A toy quadcopter holds its height by a barometer chip, which light and gusts from the propellers would upset, so the chip needs a cover that still lets slow changes of air pressure through. The chip is 2.0 × 2.5 mm and stands 0.95 mm above its circuit board; a second board lies 4.0 mm above the same face and is fitted first; the cover is then put on it, before the chip's board follows. Nothing may stick to the chip or block its port, at 0 to 40 °C, in 100,000 aircraft a year.

Open-cell foam passes pressure but breaks up gusts and shades the chip. A pad 5 × 5 mm reaches 1.5 and 1.25 mm past the chip's sides, and a steel-rule die cuts it with 1 mm corner radii.

It is 4.0 mm thick, so it just fills the space between the boards. The chip then presses 0.95 mm into it, about a quarter of its depth, and the foam closes round the chip's sides without loading the boards much.

Only the face toward the upper board has adhesive. The pad therefore stays in place while the other board is brought up to it, and the bare side leaves the chip's port free to breathe.

The model, in CadQuery:

```python
"""Barometer foam. Open-cell foam keeps light and the propellers' wash off the barometer. Its adhesive side is the upper one, on the video board;
the chip's port breathes through the bare side, into which the chip presses a quarter deep. Drawn at its free thickness"""

import cadquery as cq

BOARD_Z0, BOARD_T = 16.1, 0.8
BOARD_Z1 = BOARD_Z0 + BOARD_T
PAD_CORNER = 1.0
VIDEO_Z0 = 20.9
BAROMETER_FOAM_SIZE = (5.0, 5.0, VIDEO_Z0 - BOARD_Z1)


def pad(width, length, thickness):
    return (
        cq.Workplane("XY")
        .rect(width, length)
        .extrude(thickness)
        .edges("|Z")
        .fillet(PAD_CORNER)
    )


result = pad(*BAROMETER_FOAM_SIZE)
```
